- Trim ring round the lens of a toy quadcopter's camera. It must keep stray reflections down and shield the glass.
- Datum: the floor of the seat, on the line of sight, heights measured outward.
- Seat in the camera cover: 7.5 mm across at its floor, opening at 31° to the axis, 1.4 mm deep.
- Lens barrel: 5 mm across, comes through the floor and ends at 0.6 mm; its domed glass rises to 0.95 mm.
- The open battery door swings against this ring by hand and must not touch the glass. It comes from above with the round end of its finger tab, 8 mm wide and 1.6 mm thick, edges rounded to 0.5 mm. The hinge pin lies 6.9 mm above the line of sight, at a height of 0.1 mm. The tab's tip stands out 6.9 mm from the pin, and its underside lies 4.9 to 5.8 mm up the door from it, as the door's forks slide on the pin.
- Fresh water, sun and grit.
- Number needed: 100,000 a year.

The door decides the height. The ring is 1.5 mm thick, so its rim stands 0.55 mm above the glass and 0.1 mm proud of the seat. The tab comes closest to the glass with the forks pushed home on the pin; even then it lands on the ring with nearly 0.3 mm left over the glass. With a ring 1.3 mm thick and dished to 1.0 mm at the bore, the round end of the tab would dip inside the rim and meet the glass while it is still about 0.15 mm off the ring.

The back is 7.4 mm across and the flank follows the seat's 31°, which leaves 0.05 mm all round for glue and centres the ring as it goes in. The flank ends 0.3 mm below the front in a short straight edge, so the rim is not a feather. The bore is 5.1 mm, for the same glue gap round the barrel.

The front is flat right to the bore, because the tab lands on the bore's edge.

Black ABS keeps reflections down and stands the knocks. The ring is moulded with its parting at the front, and has no undercut.

The part in CadQuery (millimetres):

```python
"""Lens bezel."""

import math
import cadquery as cq

GLUE = 0.05
EYE_TILT = 30
BEZEL_BACK = 7.4
BEZEL_SLOPE = math.tan(math.radians(EYE_TILT + 1))
BEZEL_T = 1.5  # stops the open door short of the glass
OPTIC_D = 5

rim = BEZEL_BACK / 2 + (BEZEL_T - 0.3) * BEZEL_SLOPE

bezel = (
    cq.Workplane("XZ")
    .polyline([
        (OPTIC_D / 2 + GLUE, 0),
        (BEZEL_BACK / 2, 0),
        (rim, BEZEL_T - 0.3),
        (rim, BEZEL_T),
        (OPTIC_D / 2 + GLUE + 0.03, BEZEL_T),
    ])
    .close()
    .revolve(360, (0, 0, 0), (0, 1, 0))
)

result = bezel
```
